This bracket is the swinging shoulder of a robot's right flipper, under water. It joins two servos. Two a year.

Datum: the flap axis, at the front yoke leg's inner face. Distances run aft, up, and outboard with the flipper level.

- Flap servo: case 40 x 20.2 mm, from 6.7 to 43.2 aft, 10 inboard to 30 outboard; shaft forward on the axis; M2.5 threads in its front face (26 outboard at the axis's height, and 19 outboard, 6 above and below it) and outer end (9.5 aft, 6.5 above and below the axis). Its lead, three 1.3 mm cores, leaves the inner end 39.2 aft.
- Idler pin, 5.85 mm, on the axis; its bush's flange ends 49.8 aft.
- Pitch servo: shaft 18 aft, 23 up, pointing outboard. Its tabs' undersides are 17.8 outboard, with holes 3.25 and 52.75 aft, 18 and 28 up. A bearing block clamps on them with M3 screws; its body runs from 0.5 forward to 56.5 aft and 11 to 35 up, and starts 28 outboard. The servo's 3.2 mm lead leaves forward, 23 up and 2.5 inboard.
- Yoke: two legs 2 mm thick and 20 wide, their ends rounded about the axis, inner faces at 0 and 51 aft.
- Rail pad: 26 inboard, 20 high, centred on the axis's height; 9 deep, and runs on behind the yoke to 61 aft.

The flipper swings 45° down to 50° up and needs a mechanical stop just past the top. It loads the tabs with 3.4 N m about the flap axis. Both servo leads need guiding.

Two servos at right angles, a stop and two lead guides would take several machined pieces. Sintered PA12 makes them one, and it stands water. It is built with the ledges lying in the layers.

A sleeve with 2 mm walls and 0.2 mm play takes the flap servo, which slides in from the hull side and is held by M2.5 screws. A boss behind carries the idler pin in a shallow seat, with an M3 insert.

Two ledges support the pitch servo's tabs. Across screws 10 mm apart, 3.4 N m makes a couple of 340 N, so the rear ledge is 12 mm deep and carries most of it; the front one is 4 mm.

A heel at the rear lies flat on the rail's pad at 53° up, 3° past the working range.

The pitch lead is tied to a saddle ahead of its servo, so no pull reaches the seal. The flap lead's cores slip into an eyelet through a 1.6 mm slit.

CAD program (build123d, mm):

```python
"""Right cradle. A sleeve round the flap servo, with two ledges for the pitch servo's tabs and a saddle for its lead.

With the flipper level, x runs forward, y up and z outboard. The flap axis is y = z = 0, and the brief's datum lies on it at x = -27.
"""

from build123d import *

FLAP_STOP = 53                   # the cradle's heel meets the rail here, while the pitch servo and its lead are still clear of the yoke
CLEAR = {2: 2.4, 2.5: 2.9, 3: 3.4, 4: 4.5}
INSERT_D = {3: 4, 4: 5}
CHAMFER, LEAD_IN = 0.5, 0.3
SERVO_L = 40
SERVO_W = 20.2
SERVO_AXIS = 10
SERVO_TOP = 36.5
SERVO_H = 41.7
SERVO_MID = SERVO_AXIS - SERVO_L / 2
TAB_Z = 24.3
TAB_PITCH = (49.5, 10)
TAB_HOLES = [(SERVO_MID + i * TAB_PITCH[0] / 2, j * TAB_PITCH[1] / 2) for i in (1, -1) for j in (1, -1)]
LEAD_Z = 4
LEAD_D = 2.8
SHEATH_D = 3.2                                                       # the pitch servo's lead: three fine-stranded cores in a black PUR sheath
HORN_WEB = 1.5
PIVOT_Y, PAD_Y = 110, 84
YOKE_FRONT = -25
YOKE_W = 55
YOKE_H = 20
YOKE_T = 2
HEEL_T, HEEL_L = 4, 6
YOKE_REAR = YOKE_FRONT - YOKE_W
YOKE_LEG = PIVOT_Y - PAD_Y
FLAP_SERVO_X = YOKE_FRONT - YOKE_T - HORN_WEB - SERVO_H
FLAP_SCREWS = [(0, 26), (-6, 19)]                                    # in the flap servo's top face
END_SCREW = (-36.5, -6.5)                                            # in its end
BUSH_FLANGE = 11
BUSH_FLANGE_T = 1.2
PIN_D = 5.85
PIN_SEAT = 1
END_PLAY = 0.6
CRADLE_WALL, CRADLE_PLAY = 2, 0.2
LEDGES, YOKE_ROOM = {1: (4, 6), -1: (12, 8)}, 12
CRADLE_BOSS_X = YOKE_REAR + YOKE_T + BUSH_FLANGE_T + END_PLAY
WINDOW_X, WINDOW_W = (-62, -44), 16
EYELET_X, EYELET_Y, EYELET_Z, EYELET_D, EYELET_L, EYELET_SLIT = -68, -15, 20, 8, 7, 1.6
PITCH_X, PITCH_Y, PITCH_SERVO_Z = -45, 23, -6.5
SADDLE_X = (-29.5, -19.5)
SADDLE_W = 4
SADDLE_T = 3
SADDLE_LIP = 1
SADDLE_WEB = 4.5
SADDLE_Z = PITCH_SERVO_Z + LEAD_Z + SHEATH_D / 2
BLOCK_L = 57
BLOCK_Z = 28
BLOCK_FRONT = SERVO_MID + BLOCK_L / 2
HEEL_X = PITCH_X + BLOCK_FRONT - BLOCK_L


def block(x, y, z, mode=Mode.ADD):
    """A box between pairs of coordinates, in the part that is being built."""
    (x0, x1), (y0, y1), (z0, z1) = sorted(x), sorted(y), sorted(z)
    add(Solid.make_box(x1 - x0, y1 - y0, z1 - z0, Plane(origin=(x0, y0, z0))), mode=mode)


def rod(d, start, way, length, mode=Mode.ADD):
    """A cylinder from a point along a direction, in the part that is being built."""
    add(Solid.make_cylinder(d / 2, length, Plane(origin=start, z_dir=way)), mode=mode)


def hole(d, start, way, depth):
    rod(d, start, way, depth, Mode.SUBTRACT)


def socket(d, start, way, depth):
    """A hole with a lead-in at its mouth."""
    hole(d, start, way, depth)
    add(Solid.make_cone(d / 2 + LEAD_IN, d / 2, LEAD_IN, Plane(origin=start, z_dir=way)), mode=Mode.SUBTRACT)


def flare(x, y, z, way):
    """The lead-in round a rectangular pocket whose mouth lies at z and that runs along way."""
    rims = [outline([(x[0] - e, y[0] - e), (x[1] + e, y[0] - e), (x[1] + e, y[1] + e), (x[0] - e, y[1] + e)], Plane.XY.offset(z + way * (CHAMFER - e))) for e in (CHAMFER, 0)]
    loft(rims, mode=Mode.SUBTRACT)


def both(half):
    return (-half, half)


def outline(points, plane=Plane.XY):
    return plane * Face(Wire.make_polygon([(x, y, 0) for x, y in points]))


room = SERVO_W / 2 + CRADLE_PLAY
side, end = room + CRADLE_WALL, SERVO_L - SERVO_AXIS + CRADLE_PLAY
top, bottom = FLAP_SERVO_X + SERVO_TOP, FLAP_SERVO_X - CRADLE_PLAY
front, rear, ledge = top + CRADLE_WALL, bottom - CRADLE_WALL, PITCH_SERVO_Z + TAB_Z
with BuildPart() as cradle:
    block((rear, front), both(side), (-SERVO_AXIS, end + CRADLE_WALL))
    fillet(cradle.edges().filter_by(Axis.X).group_by(Axis.Y)[0], 1.5)
    for way, (depth, rib) in LEDGES.items():
        inner, outer = (PITCH_X + SERVO_MID + way * size / 2 for size in (SERVO_L + 2 * CRADLE_PLAY, BLOCK_L))
        block((inner, outer), (side, PITCH_Y + SERVO_W / 2), (ledge - depth, ledge))
        with BuildSketch(Plane.YZ.offset(outer)):
            with Locations((side, BLOCK_Z - CRADLE_PLAY)):
                Rectangle(rib, BLOCK_Z - CRADLE_PLAY - ledge + depth, align=(Align.MAX, Align.MAX))
            Circle(YOKE_ROOM, mode=Mode.SUBTRACT)
        extrude(amount=inner - outer - way * 4)
    (root, nose), back, under = SADDLE_X, SADDLE_Z + SADDLE_T, ledge - LEDGES[1][0]
    saddle = [(root, SADDLE_Z), (nose, SADDLE_Z), (nose, back + SADDLE_LIP), (nose - SADDLE_LIP, back + SADDLE_LIP), (nose - SADDLE_LIP, back), (root + SADDLE_WEB, back),
              (root + SADDLE_WEB, back + SADDLE_LIP), (PITCH_X + BLOCK_FRONT, under), (root, under)]
    extrude(outline(saddle, Plane.XZ.offset(-PITCH_Y)), SADDLE_W / 2, both=True)
    # The heel lies flat on the rail's pad at the stop.
    sole = [Vector(0, YOKE_H / 2, -reach).rotate(Axis.X, FLAP_STOP) for reach in (YOKE_LEG, YOKE_LEG + HEEL_L)]
    heel = [(side, ledge), (side, ledge - LEDGES[-1][0]), *[(p.Y, p.Z) for p in sole], (PITCH_Y + SERVO_W / 2, ledge - LEDGES[-1][0]), (PITCH_Y + SERVO_W / 2, ledge)]
    extrude(outline(heel, Plane.YZ.offset(HEEL_X)), HEEL_T, dir=(-1, 0, 0))
    rod(BUSH_FLANGE + 1, (rear, 0, 0), (-1, 0, 0), rear - CRADLE_BOSS_X)
    rod(EYELET_D, (EYELET_X - EYELET_L / 2, EYELET_Y, EYELET_Z), (1, 0, 0), EYELET_L)
    corner = end + CRADLE_WALL
    extrude(outline([(front, corner), (top, corner), (front, end)], Plane.XZ), side, both=True, mode=Mode.SUBTRACT)
    # The servo's pocket, the slot for its output, the window, and room for the bearing block.
    block((bottom, top), both(room), (-SERVO_AXIS, end - CRADLE_PLAY), Mode.SUBTRACT)
    flare((bottom, top), both(room), -SERVO_AXIS, 1)
    hole(13.6, (top, 0, 0), (1, 0, 0), CRADLE_WALL)
    block((top, front), both(6.8), (-SERVO_AXIS, 0), Mode.SUBTRACT)
    block(WINDOW_X, both(WINDOW_W / 2), (end - CRADLE_PLAY, corner), Mode.SUBTRACT)
    block((rear, front), (room, side), (BLOCK_Z - CRADLE_PLAY, end + CRADLE_WALL), Mode.SUBTRACT)
    for y, z in FLAP_SCREWS:
        hole(CLEAR[2.5], (top, y, z), (1, 0, 0), CRADLE_WALL)
    hole(CLEAR[2.5], (*END_SCREW, corner), (0, 0, -1), CRADLE_WALL + CRADLE_PLAY)
    for x, y in TAB_HOLES:
        hole(CLEAR[3], (PITCH_X + x, PITCH_Y + y, ledge), (0, 0, -1), ledge)
    socket(PIN_D + 2 * CRADLE_PLAY, (CRADLE_BOSS_X, 0, 0), (1, 0, 0), PIN_SEAT)
    hole(INSERT_D[3], (CRADLE_BOSS_X, 0, 0), (1, 0, 0), bottom - CRADLE_BOSS_X)
    # The eyelet is slit, so that the lead is laid in core by core.
    hole(LEAD_D + 1.5, (EYELET_X - EYELET_L / 2, EYELET_Y, EYELET_Z), (1, 0, 0), EYELET_L)
    block((EYELET_X - EYELET_L, EYELET_X + EYELET_L), (EYELET_Y, EYELET_Y - EYELET_D), (EYELET_Z - EYELET_SLIT / 2, EYELET_Z + EYELET_SLIT / 2), Mode.SUBTRACT)

result = cradle.part
```
